A servo motor's rotor has glued surface magnets under a wound fibre band. One of these parts closes each end of the magnet ring and provides the metal that is removed for balancing. Datum: shaft axis and the magnets' end face.

- Steel shaft seat 40.04 mm. At the front end a shaft collar stands 8 mm from the magnets, and the part fills that space.
- The magnets lie between 67 and 74 mm diameter. The band over them is 75 mm outside and is wound wet up to this part.
- The stator's bore is 76.5 mm.
- It must stay tight on the shaft at 110 °C and 3,000 rpm.
- It must not carry magnetic flux from the magnets to the core.
- The rotor weighs 5 kg and is balanced to G2.5, about 40 g mm.
- 8,000 a year.

Steel would lead flux round the ends of the magnets, so the ring is aluminium, 6061-T6, turned and parted off from bar.

Aluminium outgrows the shaft, and the fit has to allow for it. The bore is 39.95 mm, 0.09 mm tight. At 110 °C it loses 40 × 11.5e-6 × 90 = 0.04 mm, which leaves 0.05 mm. The ring is heated to go on.

The outside is 75 mm, the same as the finished band. The ring's face stops the magnets and contains the wet fibre, and its rim shows the winder when the band is thick enough. It clears the stator by 0.75 mm.

The ring is solid and 8 mm thick, which leaves depth to drill. A 6 mm hole 4 mm deep at 30 mm radius removes about 9 g mm.

The part in build123d (millimetres):

```python
"""Balance ring. One at each end of the magnets: a stop for them, a cheek for the band, and metal to drill away."""

from build123d import *

ROTOR_BORE = 40
ROTOR_D = 67
MAGNET_T = 3.5
BAND_T = 0.5
BAND_D = ROTOR_D + 2 * (MAGNET_T + BAND_T)
BALANCE_BORE, BALANCE_T = ROTOR_BORE - 0.05, 8  # 0.09 tight, since aluminium outgrows the shaft
UP = (Align.CENTER, Align.CENTER, Align.MIN)
bore = BALANCE_BORE
outside = BAND_D
width = BALANCE_T

with BuildPart() as p:
    Cylinder(outside / 2, width, align=UP)
    Hole(bore / 2)

result = p.part
```
